A model tank's track turns round a twin-disc idler, 37 mm in running diameter, and this is its outer disc and hub. Take the track's centre plane as zero, outward positive. Guide horns 2.6 mm wide pass along that plane, and the track offers running faces from 2.2 to 16.3 mm. Two flanged ball bearings, 8 mm outside and 3 mm wide over flanges 0.6 mm thick, sit on a fixed axle with 14.8 mm between their flanges, from -6.6 to +8.2 mm. The inner disc brings a seat of 10.5 mm diameter from 0 to -6.6 mm and must stay on for good. A hub cap of 10.8 mm bore is glued on outside. The outer face shows twelve bolt heads. A jammed track loads this disc with 70 N; normal speed is about 190 rpm, in grit. 6,000 a year.

Bolt heads, dish and rim come free in a zinc die-casting, with rim and web about 1 mm thick. The rim runs from 2.5 to 15 mm. With an equal inner disc that leaves a 5 mm gap, 1.2 mm on each side of the horn.

Both bearings sit in one through bore, reamed to 7.99 mm after casting, so they line up whatever the joint between the discs does. The hub is 14.5 mm long, 0.3 mm less than the room between the flanges, so it can't force the bearings apart. Their 0.01 mm press in the bore keeps it from sliding.

The spigot for the inner disc is turned and knurled to 10.58 mm and bites into the 10.5 mm seat. Its first 2.6 mm is a plain 10.4 mm pilot. That guides the press, and keeps the knurl's squeeze off the bearing inside that end. A 10.6 mm collar outside centres the hub cap.

CAD program (CadQuery, mm):

```python
"""Outer idler disc."""

import cadquery as cq

LEAD_IN = 0.3  # the chamfer at the mouth of a seat
IDLER_R = 18.5
RIM_Z = (2.5, 15)
FLANGE_R = 11.5
FLANGE_Z = 6.6
IDLER_BOLTS = 12
BOLT_R = 9.2
BLEND = 0.5
HUB_Z = (-FLANGE_Z, 7.9)
CAP_SEAT = 10.6
BEARING_PRESS = 0.01
HUB_KNURL = 10.58
HUB_PILOT = (10.4, 2.6)
BEARINGS = {"wheel": (3, 8, 3, 9.2, 0.6), "gear": (4, 8, 3, 9.2, 0.6), "output": (8, 12, 3.5, 13.6, 0.8)}  # MF83, MF84, MF128


def outline(points):
    """A closed sketch through points; a third number rounds that corner."""
    corners = [corner[:2] for corner in points]
    sketch = cq.Sketch().polygon([*corners, corners[0]])
    for x, y, radius in (corner for corner in points if len(corner) == 3):
        sketch = sketch.reset().vertices(cq.selectors.NearestToPointSelector((x, y, 0))).fillet(radius)
    return sketch.reset()


def turned(points):
    """A solid of revolution about z through (radius, z) points."""
    return cq.Workplane("XZ").placeSketch(outline(points)).revolve(360, (0, 0, 0), (0, 1, 0))


def bearing_seat(kind):
    return BEARINGS[kind][1] - BEARING_PRESS


def dish(r, hub_r):
    """Rim and web of a wheel disc, from the hub's foot behind the web round to the flange."""
    z0, z1 = RIM_Z
    return [
        (hub_r, 5.5, BLEND),
        (FLANGE_R - 1.4, 5.5, BLEND),
        (FLANGE_R - 0.6, 4),
        (r - 1.3, 4.5, BLEND),
        (r - 1.15, z0),
        (r - 0.2, z0),
        (r, z1),
        (r - 0.8, z1),
        (r - 1.2, 5.5, 2 * BLEND),
        (FLANGE_R + 0.4, 5, BLEND),
        (FLANGE_R, FLANGE_Z),
    ]


def mouth(r, z, way):
    """A lead-in to a bore of that radius, which goes from z in the direction way."""
    return [(r + LEAD_IN, z), (r, z + way * LEAD_IN)]


bore, seat = bearing_seat("wheel") / 2, HUB_KNURL / 2
nose, neck = HUB_PILOT[0] / 2, HUB_Z[0] + HUB_PILOT[1]
hub = [
    *mouth(bore, HUB_Z[1], -1),
    *mouth(bore, HUB_Z[0], 1)[::-1],
    (nose - 0.3, HUB_Z[0]),
    (nose, HUB_Z[0] + 0.3),
    (nose, neck),
    (seat, neck + 0.3),
    (seat, 0),
]

disc = turned(dish(IDLER_R, 6.1) + [(CAP_SEAT / 2, FLANGE_Z), (CAP_SEAT / 2, HUB_Z[1]), *hub, (5.95, 0)])
bolts = (
    cq.Workplane("XY", origin=(0, 0, FLANGE_Z))
    .polarArray(BOLT_R, 0, 360, IDLER_BOLTS)
    .polygon(6, 2 * 0.95)
    .extrude(0.8)
)

result = disc.union(bolts)
```
